Lab staff unscrew the sampling probe of a flow cytometer by hand, and this part, 400 a year, holds its needle, joins it to the measuring cell and guides the sample tube. Heights are from the cell's lower end: inside the cell an M8 x 1 thread runs up to 19, a floor at 21 takes a 4 x 1 O-ring, and a 4 mm bore continues above; the 1.6 mm needle runs along the axis with a glued bush, 3.55 across, from 4 to 12 and a 1.5 x 1 O-ring above that. A 12 x 75 mm tube comes up from below until its rim is at -7, must never pass -5.8 or its floor would near the needle, is held by a loose 11.5 x 1.5 O-ring and needs air let in as liquid is drawn; pressure reaches 0.8 bar, and dilute bleach is used daily.

One turned piece of PEEK keeps needle, thread and tube on a common axis and bears the bleach. A 19 mm grip is large enough to turn by hand.

Its shoulder stops on the cell's end. The sealing face then stands at 20.2, which leaves 0.8 mm for the 1 mm cord, a squeeze of 20% however hard the user tightens. Beyond it a 3.94 mm nose with a tapered end centres the probe in the cell's bore.

The needle's bush stops at 12 in a 3.6 mm bore. The 3.2 mm gland above squeezes its O-ring by the same fifth, so the glue stays dry.

Below, a 12.8 mm guide, 24.2 deep, ends at -5.8 and stops the tube there. In its 15.6 mm groove the ring can stretch over a 12 mm tube, to 15 mm outside. Air enters by a 1.5 mm hole at -3, above the stop, so the tube's rim can't cover it.

The part in build123d (millimetres):

```python
"""Probe collar."""

from build123d import *

VENT_BORE = 1.5
GLAND = (4.6, 1.3)
NEEDLE_BUSH = (3.6, 8)
GLUE = 0.05
NEEDLE = 1.6
X, Y, Z = Vector(1, 0, 0), Vector(0, 1, 0), Vector(0, 0, 1)
BELOW = (Align.CENTER, Align.CENTER, Align.MAX)
CUT = Mode.SUBTRACT


def facing(way, *point):
    """A place whose z points that way; if that is level, its y points up."""
    return Plane(point, x_dir=X if abs(way.Z) == 1 else Z.cross(way), z_dir=way).location


def turned(profile):
    """A piece of revolution, by its corners (r, z)."""
    with BuildPart() as part:
        with BuildSketch(Plane.XZ):
            Polygon(profile, align=None)
        revolve(axis=Axis.Z)
    return part.part


def bores(places, d, depth):
    """Holes in the open part, each down from a place on its surface."""
    with Locations(places):
        Cylinder(d / 2, depth, align=BELOW, mode=CUT)


PROBE = [(9.5, -30), (9.5, -0.5), (9, 0), (3.3, 0), (3.3, 2), (4, 2), (4, 18), (3.3, 18.7), (3.3, 20.2), (1.97, 20.2), (1.97, 26), (1.2, 28)]
GUIDE, GUIDE_END = 12.8, -5.8  # this bore takes a 12 x 75 tube, whose rim stops while its floor is 1.4 from the needle
GRIP, GRIP_Z, NEEDLE_STOP, NEEDLE_GLAND = (15.6, 2), -23, 12, 3.2  # a ring that floats in this groove holds the tube by 2 N
PROBE_VENT = -3  # lets air into the tube

mouth, seat = PROBE[0][1], (NEEDLE + GLUE) / 2
with BuildPart() as collar:
    add(turned(PROBE + [(seat, PROBE[-1][1]), (seat, GUIDE_END), (GUIDE / 2, GUIDE_END), (GUIDE / 2, mouth + 1), (GUIDE / 2 + 1, mouth)]))
    for d, end in (NEEDLE_BUSH[0], NEEDLE_STOP), (NEEDLE_GLAND, NEEDLE_STOP + GLAND[1]):
        bores(facing(-Z, 0, 0, mouth), d, end - mouth)
    bores(Pos(0, 0, GRIP_Z + GRIP[1] / 2), *GRIP)
    bores(facing(-Y, 0, -PROBE[0][0], PROBE_VENT), VENT_BORE, PROBE[0][0])

result = collar.part
```
